Dirt in a robot vacuum passes from a floating roller deck up into a removable bin. This part seals the gap between them while the deck moves. Datum: ground under the robot's centre, y to the rear, z up; mm.

- Deck: opening x ±20, y 63 to 75, with a flat rim 1.7 wide at z 38
- Bin: the same opening in a flat underside at z 46; the bin is set down from above and lifted out by the user
- The deck swings about y 8, z 16, from 2° down to 5° up
- The bin's rear chamber has a wall at y 82.6
- 7 kPa of suction; dust and hair
- The seal must not carry the robot's weight
- 300,000 a year

The gap changes by several millimetres, too much for a flat gasket, and a stiff seal would lift the robot off its wheels. I use a bellows with one outward fold, pressed in soft EPDM of 35 Shore A.

Its 0.6 mm foot is glued to the deck's rim. The two flanks lean at 45 degrees and are 0.9 mm thick, so they bend rather than compress. The fold stands out by 4.8 mm and, when free, clears the bin's rear wall by 1.2 mm. Pressed down by the bin, it bulges by a further 0.6 mm, which leaves about 0.6 mm. The passage is nowhere narrower than the openings, though dust may gather in the fold.

Free, it is 11 mm high; the bin, with a recess 1.5 mm deep over the seal, presses it down by 1.5 mm. At the rear edge the deck's full 2 degrees is 2.35 mm, so there the seal stretches by 0.85 mm, and its lip must be held to follow. With the deck fully up, the rear edge would have 2.2 mm left under a flat bin, and has 3.7 mm under the recess. The folded seal needs 3.2 mm: 0.6 for the foot, 0.9 for each flank and 0.8 for the lip. So it stays 0.5 mm short of going solid. Both ends of the travel need a test.

A bare lip would fail under suction. The room's air presses the upper flank down and inward; at 7 kPa this would pull a loose lip off a flat bin with about 1.2 N, while the pressed rubber would hold it there with only a few tenths of a newton. So the lip has a groove for a 0.5 mm frame of zinc-plated steel, under 0.3 mm of rubber. The frame is 3.5 mm wide at the front and rear and 2.5 mm at the sides. The soft lip is folded through it, and the frame is glued into the groove. Four magnets of 4 x 1.5 mm in the bin hold it, two in front of the opening and two behind. Under the recess the pull starts at 0.9 N and grows to about 2.5 N as the seal folds flat. Through the rubber a magnet would hold about 1 N on steel as wide as itself; on this frame I reckon with 0.9 N, so 3.6 N in all. That hold needs a test too. The user feels it when lifting the bin out, and the glued foot must bear it.

I ask the bin's designer for the magnets and for the recess round the opening. The recess is 5 mm wide at the front and rear, but only 4 mm at the sides, since the bin ends less than 6 mm beside the opening. That leaves 0.7 mm round the lip, and a 0.5 mm bevel on the recess's edge leads the lip in. The magnets lie flush with the recess's ceiling, their middles 2.6 mm from the opening. The bin's floor is 1.6 mm thick, so it must step up inside by the same 1.5 mm, and by 1.5 mm more over the magnets. The bin has none of this yet. Under its flat underside suction would still pull the lip off, and the folded seal, which needs 3.2 mm, would have only 2.2 mm at full lift and go solid before the deck's stop.

The part in CadQuery (millimetres):

```python
"""Throat seal. A bellows of one fold, in EPDM of 35 Shore A, so that the deck floats.."""

import math
import cadquery as cq

THROAT, THROAT_TOP = (-20, 20, 63, 75), 38
THIN = 1.6
BIN_STEP = 46
THROAT_LIP, BELLOWS_FOLD = BIN_STEP + 2.2, 4.8  # the bellows is drawn free; the bin presses it down, so that it follows the deck both ways
LIP, LIP_SKIN = (-23.3, 23.3, 58.7, 79.3), 0.3  # outside of the lip, and its rubber over the steel frame
FRAME_T, FRAME_IN = 0.5, 0.8  # the frame's thickness, and how far outside the opening it begins; magnets in the bin hold it


def rect(z, x0, x1, y0, y1, r, grow=0):
    """A rounded rectangle at height z, ready to extrude."""
    sketch = cq.Sketch().rect(x1 - x0 + 2 * grow, y1 - y0 + 2 * grow).vertices().fillet(r + grow)
    return cq.Workplane("XY", origin=((x0 + x1) / 2, (y0 + y1) / 2, z)).placeSketch(sketch)


foot = THROAT_TOP + 0.6
fold = (foot + THROAT_LIP) / 2
slope = math.degrees(math.atan2(BELLOWS_FOLD, fold - foot))
skin = THROAT_LIP + FRAME_T


def bellows(wall):
    """Both halves of the fold, widest in the middle."""
    half = rect(fold, *THROAT, 2, 0.3 + BELLOWS_FOLD + wall).extrude(THROAT_LIP - fold, taper=slope)
    return half.mirror("XY", (0, 0, fold), union=True)


result = (
    rect(THROAT_TOP, *THROAT, 2, THIN).extrude(foot - THROAT_TOP)
    .union(bellows(1.25))
    .union(rect(THROAT_LIP, *THROAT, 2, FRAME_IN).extrude(FRAME_T))  # the frame lies round this, in the groove under the lip
    .union(rect(skin, *LIP, 3).extrude(LIP_SKIN))
    .cut(bellows(0))
    .cut(rect(THROAT_TOP, *THROAT, 2, 0.3).extrude(foot - THROAT_TOP))
    .cut(rect(THROAT_LIP, *THROAT, 2, 0.3).extrude(FRAME_T + LIP_SKIN))
)
```
